A heavy glass pane floats on springs inside an oven door. Four of these parts form the square frame that stiffens the door's sheet and backs the springs.

Sizes run from the door's middle; each part serves one side.

- Room: from 157 mm out to the sheet at 216.5 mm.
- Springs: two a side, 192 mm out, 110 mm to left and right. Each is 13 mm across and must be 16 mm long when fitted. Only 18 mm lie between the door's sheet and the spring's 13 mm cup.
- Spring force: 51 N each, 84 N with the pane fully lifted.
- The pane's cushions lie 19.5 mm from the sheet. After lifting 4.5 mm, one a side, 14 mm across and 195 mm out and along, must stop on this part.
- One M4 standoff a side, 206.5 mm out and along, pulls with 51 N.
- On two sides a screw bar stands along the outer edge.
- 2,400 a year.

The springs need 16 mm of length in a space of 18 mm, and yet there has to be a stiff frame in the same place. A hollow section gives both: the spring passes through one wall and stands on the other.

I saw it from 35 x 15 mm mild steel tube with 2 mm walls. Less the far wall, the 18 mm leaves exactly 16 mm for the spring. The 15 mm height also puts the near face 4.5 mm from the pane's cushions, where it stops the one at 195 mm.

The spring holes are 16 mm, so the 13 mm cup can enter as the pane lifts. A width of 35 mm reaches from 181 to 216 mm, and so takes in both the springs and the standoff's M4 thread.

All four pieces are alike, 394 mm long. One end butts against the next tube's side. The other stops 3 mm short of the frame's outer line and stays open, so the tube is vented.

CAD program (CadQuery, mm):

```python
"""Glass seat. The origin is the tube's own middle: the door's middle lies 16 mm toward -x and 198.5 mm toward -y, and +z faces the pane."""

import cadquery as cq

FRAME_PLAY = 0.5
DOOR = 436
DOOR_T = 1.5
SEAT_W, SEAT_H, SEAT_WALL, SEAT_R, SEAT_VENT, SEAT_FRAME = 35, 15, 2, 2.5, 3, DOOR - 2 * (DOOR_T + FRAME_PLAY)
SEAT_L = SEAT_FRAME - SEAT_W - SEAT_VENT
SEAT_SHIFT, SEAT_OUT = (SEAT_W - SEAT_VENT) / 2, (SEAT_FRAME - SEAT_W) / 2
SPRING_HOLE = 16
SPRING_PITCH = 220
SPRING_OUT = 192
LINER_PITCH = 413

bore = (
    cq.Workplane("XY")
    .box(SEAT_L, SEAT_W - 2 * SEAT_WALL, SEAT_H - 2 * SEAT_WALL)
    .edges("|X")
    .fillet(SEAT_R - SEAT_WALL)
)

seat = (
    cq.Workplane("XY")
    .box(SEAT_L, SEAT_W, SEAT_H)
    .edges("|X")
    .fillet(SEAT_R)
    .cut(bore)
    .copyWorkplane(cq.Workplane("XY", origin=(-SEAT_SHIFT, -SEAT_OUT, SEAT_H / 2)))
    .pushPoints([(-SPRING_PITCH / 2, SPRING_OUT), (SPRING_PITCH / 2, SPRING_OUT)])
    .hole(SPRING_HOLE, 2 * SEAT_WALL)  # takes a spring, which stands on the far wall, and its cup as the pane lifts
    .pushPoints([(LINER_PITCH / 2, LINER_PITCH / 2)])
    .hole(4, 2 * SEAT_WALL)  # tapped M4 for the standoff
)

result = seat
```
